- Outer wall of a drum-shaped indoor robot. It keeps hands and furniture off the works and holds the sensors; the deck has its own supports.
- Heights are from the floor, angles from the docking side.
- Inside it: a round floor plate, 452 mm across, from 41 to 47 mm high.
- On top: a round deck, 430 mm across, flush with the shell at 175 mm, lifted out for service.
- Sensors of 18 mm at 0, ±30 and ±50 degrees, 148 mm high; of 13 mm at 0 and ±30 degrees, 122 and 96 mm high; of 9 mm at ±90 degrees, 94 mm high.
- Docking contact face 100.4 x 28.4 mm at 0 degrees, centred 64 mm high.
- Rear controls at 180 degrees fill 106 x 48 mm, centred 124 mm high; fingers need room round them.
- Welded inside the wall afterwards, as separate pieces: six tabs that are screwed to the floor plate, and ten M3 studs for the sensors' holders.
- Stay within 300 mm of the centre.
- 200 a year, tooling kept low.

A seamless drum with an inward rim at the top suits spinning: one mandrel, no welded seam, and far less tooling than a mould. I use 5052 sheet, 2 mm thick, which forms well. The wall weighs about π × 458 × 135 × 2 mm³ × 2.68 g/cm³ = 1.0 kg.

- Outside diameter 460 mm: the inside then clears the floor plate by 2 mm.
- The wall runs from 40 to 175 mm and hides the plate's edge. Its shoulder has a 10 mm radius.
- The top opening is 432 mm, a 1 mm gap round the deck.
- Thirteen sensor holes are drilled after spinning, so their positions don't depend on how the metal flowed.
- The contact window is 102 x 30 mm, 0.8 mm larger all round than its face. The rear window is 124 x 72 mm and leaves at least 9 mm round the controls.
- Skirt, deck opening and rear window get a 0.3 mm chamfer on both edges, because hands meet them. Fingers reach through that window for the controls, and under the opening's rim once the deck is out: chamfers on the skirt and the rim's upper edge alone would leave them sharp edges there.

The part in build123d (millimetres):

```python
"""Shell. z = 0 is the top face; the wall rises along z, as it lies on the spinning mandrel."""

from build123d import *

BODY_R, SKIRT_Z, DECK_Z, SHOULDER_R = 230, 40, 175, 10
SHEET_T = 2  # aluminium sheet
DECK_R = 215
DECK_GAP = 1
COLUMN_ANGLES, SONAR_ANGLES, SIDE_ANGLES = (-30, 0, 30), (-50, 50), (-90, 90)
SONAR_Z, PORT_PITCH, SIDE_Z = 148, 26, 94
SONAR_PORT, IR_PORT, SIDE_PORT = 18, 13, 9
COLUMN_PORTS = ((0, SONAR_PORT), (-PORT_PITCH, IR_PORT), (-2 * PORT_PITCH, IR_PORT))  # height from the sonar, diameter
CONTACT_W, CONTACT_H, CONTACT_Z, WINDOW_R = 102, 30, 64, 4
SERVICE_W = 124
SERVICE_H = 72
SERVICE_Z = 124
EDGE = 0.3
SHELL_PORTS = ([(a, SONAR_Z + z, d) for a in COLUMN_ANGLES for z, d in COLUMN_PORTS]
               + [(a, SONAR_Z, SONAR_PORT) for a in SONAR_ANGLES] + [(a, SIDE_Z, SIDE_PORT) for a in SIDE_ANGLES])


def on_wall(angle, z, inward=0):
    """A place on the shell's outer face; its y points to the middle of the robot."""
    return Rot(0, 0, angle) * Pos(0, inward - BODY_R, z)


def end_circles(part, radius):
    return part.edges().filter_by(GeomType.CIRCLE).filter_by(lambda e: abs(e.radius - radius) < 0.001)


height = DECK_Z - SKIRT_Z
upright = Pos(0, 0, DECK_Z) * Rot(0, 180, 0)
with BuildPart() as shell:
    with BuildSketch(Plane.XZ):
        with BuildLine():
            FilletPolyline((DECK_R + DECK_GAP, SHEET_T / 2), (BODY_R - SHEET_T / 2, SHEET_T / 2), (BODY_R - SHEET_T / 2, height), radius=SHOULDER_R - SHEET_T / 2)
        trace(line_width=SHEET_T)
    revolve(axis=Axis.Z, revolution_arc=360)
    chamfer([*shell.edges().group_by(Axis.Z)[-1], *end_circles(shell, DECK_R + DECK_GAP)], EDGE)  # both edges of skirt and deck opening
    for angle, z, d in SHELL_PORTS:
        with Locations(upright * on_wall(angle, z) * Rot(90, 0, 0)):
            Cylinder(d / 2, 10, mode=Mode.SUBTRACT)
    for angle, z, size in ((0, CONTACT_Z, (CONTACT_W, CONTACT_H)), (180, SERVICE_Z, (SERVICE_W, SERVICE_H))):
        with BuildSketch(upright * on_wall(angle, z) * Rot(90, 0, 0)):
            RectangleRounded(*size, WINDOW_R)
        extrude(amount=20, both=True, mode=Mode.SUBTRACT)
    chamfer(shell.edges().filter_by(lambda e: e.center().Y > DECK_R).filter_by(Axis.Y, reverse=True), EDGE)  # both edges of the rear window

result = shell.part
```
